A vehicle's end is a 3 mm plastic shell, and its control panel is taken off for every repair; this part sits behind the shell and gives the panel firm threads. Measured from the panel's centre, ten M3 screws lie at x = 0, ±121 and ±242, y = ±35. They are 8 mm long and also pass the 2 mm panel and the shell. The controls need an opening of 468 × 50 mm, widened by a 30 mm circle at (140, 20). Below, a 130 g laser scanner hangs on four M4 screws from behind at x = ±18, y = -96 and -117, with a 14 mm cable hole at y = -106. Each vehicle has two such ends, so 300 a year.

Threads in 3 mm of plastic would wear out after a few repairs, and loose nuts would fall into the electrics. A steel frame bonded to the back of the shell solves both. I cut it by laser from 3 mm S235 and zinc-plate it.

The thickness suits the screws: 8 mm less 2 of panel and 3 of shell leaves 3 mm, six turns of M3, and the tips end flush.

The frame is 508 × 86 mm, so 18 mm remains above and below the opening for the threads, and 8 mm where the circle cuts in. A tongue 66 mm wide runs down to 126 mm below the centre. It spreads the scanner's weight and knocks over the shell, with 4.5 mm holes for its screws.

The model, in CadQuery:

```python
"""Backing frame. Bonded behind the shell: it has the threads for the control panel, and carries the scanner.

Drawn about the panel's centre, with y up and the shell on the face at z = 3. PANEL_Z, SCANNER_Z and the scanner's other heights are from the floor.
"""

import cadquery as cq

PANEL_W = 508
PANEL_H = 86
PANEL_Z = 207
PANEL_SCREWS = [(k * 121, v) for v in (-35, 35) for k in range(-2, 3)]
CALL_AT = (140, 20)
PANEL_OPENING, BACKING_T = (468, 50), 3
SCANNER_Z = 81
SCANNER_PLATE = (66, 77, 2)
SCANNER_SCREWS = [(u, SCANNER_Z + v) for u in (-18, 18) for v in (9, 30)]
SCANNER_LEAD_Z, SCANNER_LEAD_D = SCANNER_Z + 20, 14
CLEAR = {3: 3.4, 4: 4.5, 5: 5.5, 6: 6.6, 8: 9, 10: 11}


def panel_opening():
    """The way for the controls through the shell and its backing frame, about the panel's centre."""
    x, y = CALL_AT[0], PANEL_OPENING[1] / 2
    call = cq.Workplane("XY").center(*CALL_AT).circle(15).extrude(BACKING_T)
    return (
        cq.Workplane("XY")
        .rect(*PANEL_OPENING)
        .extrude(BACKING_T)
        .edges("|Z")
        .fillet(8)
        .union(call)
        .edges("|Z")
        .edges(cq.selectors.BoxSelector((x - 16, y - 0.01, -1), (x + 16, y + 0.01, BACKING_T + 1)))
        .fillet(2)
    )


drop = PANEL_Z - SCANNER_Z
scanner_leg = cq.Workplane("XY").center(0, -drop / 2).rect(SCANNER_PLATE[0], drop).extrude(BACKING_T)

frame = (
    cq.Workplane("XY")
    .rect(PANEL_W, PANEL_H)
    .extrude(BACKING_T)
    .union(scanner_leg)
    .edges("|Z")
    .fillet(6)
    .cut(panel_opening())
    .faces(">Z")
    .workplane(origin=(0, 0, BACKING_T))
    .pushPoints(PANEL_SCREWS)
    .hole(3)
    .pushPoints([(u, z - PANEL_Z) for u, z in SCANNER_SCREWS])
    .hole(CLEAR[4])
    .pushPoints([(0, SCANNER_LEAD_Z - PANEL_Z)])
    .hole(SCANNER_LEAD_D)
)

result = frame
```
